A block at each end of a cutting head's bar holds the stepper motor that drives one finger. Datum: the lead screw's axis and the block's inner face.

- The motor is NEMA 17: 42 mm square, 22 mm pilot 2 mm high, four M3 threads 5 mm deep on a 31 mm square. It sits 54 mm from the inner face.
- Its 8 mm lead screw passes through.
- Two 8 mm tie rods enter 16 mm from the inner face, 15 mm above and below the axis, and are held tight.
- The bar's top is 23 mm below the axis. M4 screws come up through it 12 and 42 mm from the inner face, 9.5 mm either side.
- The motor's M3 screws are 35 mm long, fitted from the inner face.
- Thrust along the screw: up to 440 N.
- Yearly quantity: 120.

The axis height sets the section: a 46 mm square block puts the lead screw 23 mm above the bar and covers the 42 mm motor. It is milled from 6061-T6, so motor pilot, screw bore and rod seats are held in true positions to each other.

The M3 screws are too short for 54 mm, so their heads sit in counterbores 23 mm deep. That leaves 31 mm of grip and 4 mm of thread in the motor. The pilot recess is 22.1 mm across and 2.5 deep, and a 10 mm bore clears the lead screw.

Without the tie rods, 440 N at 23 mm would tilt the block with 10 N m, about 170 N on each M4 screw. Their threads are 8 mm deep. The rod bores are reamed 0.04 mm under size. Three shallow grooves run along each side.

The part in FreeCAD (millimetres):

```python
"""Side block."""

import FreeCAD as App
import Part
from FreeCAD import Vector

TIGHT = 0.04
BLOCK_L, BLOCK_W, BLOCK_SCREWS = 54, 46, (12, 42)
ROD_D = 8
ROD_DZ = 15
ROD_SEAT = 16
NEMA = 31
PITCH = {3: 0.5, 4: 0.7, 5: 0.8, 6: 1, 8: 1.25, 10: 1.5}
CLEAR = {3: 3.4, 4: 4.5, 5: 5.5, 6: 6.6, 8: 9, 10: 11}
UP = Vector(0, 0, 1)


def corners(x, y):
    return [(-x, -y), (x, -y), (x, y), (-x, y)]


def bore(at, along, d, depth, through=True, thread=0, recess=()):
    """A drilled hole. With thread it is tapped that deep, and d is the thread's size."""
    r = d / 2
    core = (d - PITCH[d]) / 2 if thread else r
    mouth = [(r, -0.6)]
    if recess:  # counterbore: diameter, depth
        mouth = [(recess[0] / 2, -0.6), (recess[0] / 2, recess[1]), (r, recess[1])]
    if through:
        floor = [(r, depth + 0.6), (0, depth + 0.6)]
    else:
        floor = [(core, depth), (0, depth + 0.6 * core)]
        if thread:
            floor = [(r, thread), (core, thread)] + floor
    points = [Vector(x, 0, z) for x, z in [(0, -0.6)] + mouth + floor]
    profile = Part.Face(Part.makePolygon(points + points[:1]))
    tool = profile.revolve(Vector(0, 0, 0), UP, 360)
    tool.Placement = App.Placement(Vector(*at), App.Rotation(UP, along))
    return tool


def tapped(at, along, m, depth):
    return bore(at, along, m, depth + 1.6 * PITCH[m], False, thread=depth)


BLOCK_FOOT = 9.5
BLOCK_GROOVES, BLOCK_GROOVE = (-13, 0, 13), (4, 3)
NEMA_PILOT, NEMA_PILOT_DEEP, STEPPER_SCREW_SEAT = 22.1, 2.5, 23  # seat of a NEMA 17 motor


def side_block_holes():
    """The block's z is the lead screw's axis, from its inner face; its x points up."""
    holes = [bore((x, y, 0), UP, CLEAR[3], BLOCK_L, recess=(6, STEPPER_SCREW_SEAT)) for x, y in corners(NEMA / 2, NEMA / 2)]
    holes += [bore((side * ROD_DZ, 0, 0), UP, ROD_D - TIGHT, ROD_SEAT + 2, False) for side in (1, -1)]
    holes.append(bore((0, 0, 0), UP, 10, BLOCK_L))
    holes += [tapped((-BLOCK_W / 2, y, z), Vector(1, 0, 0), 4, 8) for z in BLOCK_SCREWS for y in (-BLOCK_FOOT, BLOCK_FOOT)]
    return holes


half, (wide, deep) = BLOCK_W / 2, BLOCK_GROOVE
block = Part.makeBox(BLOCK_W, BLOCK_W, BLOCK_L, Vector(-half, -half, 0))
block = block.makeFillet(2, [e for e in block.Edges if e.BoundBox.ZLength > BLOCK_L / 2])
grooves = [
    Part.makeBox(wide, 2 * deep, BLOCK_L, Vector(x - wide / 2, side * half - deep, 0))
    for x in BLOCK_GROOVES for side in (1, -1)
]
block = block.cut(grooves)
block = block.cut(Part.makeCylinder(NEMA_PILOT / 2, NEMA_PILOT_DEEP, Vector(0, 0, BLOCK_L - NEMA_PILOT_DEEP)))
block = block.cut(side_block_holes())

result = block
Part.show(result)
```
